A standard steering servo must stand off the inner face of a rover's skid guard, held at each end by a post. Take depth from the guard's inner face and height from the guard's screw hole, which is 3.4 mm and lies 24 mm to the side of the servo's centreline.

The undersides of the servo's ears are at depth 28 mm. Each ear has two holes in line with the guard hole, at heights 12 and 22 mm. The servo's body ends 20.3 mm from its centreline. At one end a lead boss sticks out a further 3 mm, at depth 3 to 7 mm and height 13.5 to 20.5 mm, and the lead must get out past the post. Either post may end up at that end. At full swing the nut and screw end on the steering arm pass in front of one post, at depth 25 mm and beyond and up to height 1.3 mm.

At stall and full swing the steering rod pulls sideways with 64 N, 36 mm from the guard, shared by both posts. Expect splashes and stones. Twenty a year, four per rover.

Space beside the servo sets the width. From the hole line to the body is 3.7 mm. Keeping 0.4 mm of air leaves 3.3 mm each side of the line, so the post is 6.6 mm wide.

It is a small solid with screw holes from two directions, which suits sintered PA12 at this number. Three 2.3 mm pilot holes, 12 mm deep, take tapping screws: one from the guard and two from the ear. One guard screw is enough, because the servo ties the two posts together and stops either from turning.

A notch 9 mm high and 9 mm deep runs right through at the guard end. It clears the lead boss by 1 mm above and below, and lets the lead out. As it goes right through, one shape serves both ends. The underside slopes up toward the ear, and clears the steering arm's nut and screw by over 4 mm.

The post bears on the guard above and below the notch, about 19 mm in all. The guard can only push on it, so its share of the pull, 32 N × 36 mm, presses one edge of the foot down and pulls on the screw. With the push on a strip 2 mm wide, the lever to the screw is 2.3 mm and the force about 500 N without the servo's tie to the other post. The push must centre on the screw's height, and the foot's flat ends 3 mm below that, so only about 6 mm of the strip carries it. That would be about 42 N/mm² under the edge, close to what sintered PA12 stands, so the post needs the tie. With the ears screwed flat to both posts, each post is held at both ends, and about half of 32 N × 28 mm, 450 N mm, comes on the foot: 195 N, or 16 N/mm² under the edge. Even at 500 N, the shear is 5.5 N/mm² round the 10 mm that a 2.9 × 13 mm screw reaches into the post. PA12 bears both.

The model, in build123d:

```python
"""Servo post. The guard's inner face is at y = -75 and its screw hole at x = 0, z = 14; depth runs along +y and height along +z."""

from functools import cache
from build123d import *

PILOT = 2.3
SERVO_L = 40.6
SERVO_HOLES = (48, 10)
SERVO_BOSS, SERVO_BOSS_AT = (3, 7, 4), 23  # where its lead leaves an end face, and how far under the ears
GUARD_Y = -78
GUARD_T = 3
GUARD_SCREW = (SERVO_HOLES[0] / 2, 14)
SERVO_Y = -47
SERVO_Z = 31
CUT = Mode.SUBTRACT
UP = (Align.CENTER, Align.CENTER, Align.MIN)


def facing(origin, z, x=None):
    """A place with its z axis along z."""
    return Plane(origin=origin, z_dir=z, x_dir=x).location


def boss(d, start, end, mode=Mode.ADD):
    way = Vector(end) - Vector(start)
    with Locations(facing(start, way)):
        Cylinder(d / 2, way.length, align=UP, mode=mode)


def bore(d, start, end):
    boss(d, start, end, CUT)


def block(xs, ys, zs, mode=Mode.ADD):
    with Locations(tuple(sum(span) / 2 for span in (xs, ys, zs))):
        Box(*(abs(b - a) for a, b in (xs, ys, zs)), mode=mode)


def outline(points, plane=Plane.XY, r=0):
    """A closed sketch through points, its corners rounded to r."""
    with BuildSketch(plane) as sketch:
        clockwise = sum(a[0] * b[1] - a[1] * b[0] for a, b in zip(points, points[1:] + points[:1])) < 0
        Polygon(*(points[::-1] if clockwise else points), align=None)
        if r:
            fillet(sketch.vertices(), r)
    return sketch.sketch


@cache
def make_servo_post():
    """Its notch clears the boss of the servo's lead"""
    back, half = GUARD_Y + GUARD_T, (SERVO_HOLES[0] - SERVO_L) / 2 - 0.4
    with BuildPart() as post:
        extrude(outline([(back, GUARD_SCREW[1] - 4), (back + 12, GUARD_SCREW[1] - 4), (SERVO_Y, SERVO_Z - 9), (SERVO_Y, SERVO_Z + 9), (back, SERVO_Z + 9)], Plane.YZ, r=1), half, both=True)
        block((-half, half), (back, SERVO_Y - SERVO_BOSS_AT + SERVO_BOSS[2]), (SERVO_Z - SERVO_BOSS[1] / 2 - 1, SERVO_Z + SERVO_BOSS[1] / 2 + 1), CUT)
        bore(PILOT, (0, back, GUARD_SCREW[1]), (0, back + 12, GUARD_SCREW[1]))
        for s in (1, -1):
            bore(PILOT, (0, SERVO_Y, SERVO_Z + s * SERVO_HOLES[1] / 2), (0, SERVO_Y - 12, SERVO_Z + s * SERVO_HOLES[1] / 2))
    return post.part


result = make_servo_post()
```
